This piece limits the swing of a robot's shoulder by carrying two polyurethane buffers, 36 mm across and 20 high with M8 studs 10 long, which lugs on the moving arm strike. Measured about the shoulder axis, with 0° level to the front, the buffers are centred at radius 230 and their faces must stand at −43° and −121°. The piece sits on a machined ledge of a ductile iron casting, 34 mm thick and running from radius 226 to 254; there is room from radius 201 to 258, and the arm passes 45 mm above the ledge. The drive can press a lug on with 9,900 N m. A zero gauge on the arm also needs a small notch to drop into, at radius 220 and −65.5°, in a face 40 mm above the ledge. We build 1,000 a year.

The lug pushes with 9,900/0.23 = 43 kN, along the ring. I therefore make the piece a solid ring sector, so that the force runs straight from one end face into the ledge. Mild steel plate, cut by plasma and finished on the mill, is enough.

It spans −116° to −48°, which leaves 20 mm for each buffer. Radii 208 to 252 give a 44 x 40 mm end face that backs the whole 36 mm buffer and clears both walls. The M8 thread in each end only holds the buffer on.

Five M10 screws at radius 238 stand over the ledge, their heads sunk 11 mm so that nothing rises above the gauge face. At 45 kN each and friction of 0.12 they hold 27 kN. Two 10 mm pins take the other 16 kN, and also place the notch. The push on an end face passes 40 mm beside the middle of the screws and pins, and this twist of 1.7 kN m puts another 13 kN on each pin, as they stand 135 mm apart. The worse pin then carries about 19 kN, or 240 MPa of shear, so both must be hardened; soft ones could yield.

The part in CadQuery (millimetres):

```python
"""Stop segment."""

import math
import cadquery as cq

STOP_R, STOP_Y, STOP_ANGLES = (208, 252), (-143, -103), (-116, -48)


def polar(r, angle):
    return r * math.cos(math.radians(angle)), r * math.sin(math.radians(angle))


def drilled(profile, spot, way):
    """Revolves corners (diameter, level) into a hole at a spot; way points out of the mouth."""
    tool = cq.Workplane("XZ").polyline([(d / 2, level) for d, level in profile]).close().revolve(360, (0, 0), (0, 1))
    return tool.val().moved(cq.Location(cq.Plane(origin=spot, normal=way)))


A2_NOTCH = polar(220, -65.5)
STOP_T = STOP_Y[1] - STOP_Y[0]
STOP_MIDDLE = sum(STOP_ANGLES) / 2
STOP_HOLES = [polar(238, STOP_ANGLES[0] + 12 + 11 * k) for k in range(5)]
STOP_PINS = [polar(238, STOP_ANGLES[0] + a) for a in (17.5, 50.5)]
A2_BUFFERS = [((*polar(sum(STOP_R) / 2, a), STOP_T / 2), (*polar(1, a + turn), 0)) for a, turn in zip(STOP_ANGLES, (-90, 90))]

# corners (diameter, level), with the mouth at level 0
BUFFER = [(0, 1), (8, 1), (8, -12), (6.8, -12), (6.8, -15.75), (0, -15.75 - 0.3 * 6.8)]  # M8
NOTCH = [(0, 1), (8, 1), (8, -1), (0, -1 - 0.3 * 8)]
PIN = [(0, 1), (10.03, 1), (10.03, -11), (9.8, -11), (0, -11 - 0.3 * 9.8)]  # reamed

segment = (
    cq.Workplane("XY")
    .moveTo(*polar(STOP_R[0], STOP_ANGLES[0]))
    .threePointArc(polar(STOP_R[0], STOP_MIDDLE), polar(STOP_R[0], STOP_ANGLES[1]))
    .lineTo(*polar(STOP_R[1], STOP_ANGLES[1]))
    .threePointArc(polar(STOP_R[1], STOP_MIDDLE), polar(STOP_R[1], STOP_ANGLES[0]))
    .close()
    .extrude(STOP_T)
)

# screws and their heads
segment = (
    segment.copyWorkplane(cq.Workplane("XY", origin=(0, 0, STOP_T)))
    .pushPoints(STOP_HOLES)
    .cboreHole(11, 18, 11)
)

for spot, way in A2_BUFFERS:
    segment = segment.cut(drilled(BUFFER, spot, way))

# zero notch: the gauge's dial turns back as its feeler passes the lowest point
segment = segment.cut(drilled(NOTCH, (*A2_NOTCH, STOP_T), (0, 0, 1)))

for x, y in STOP_PINS:
    segment = segment.cut(drilled(PIN, (x, y, 0), (0, 0, -1)))

result = segment
```
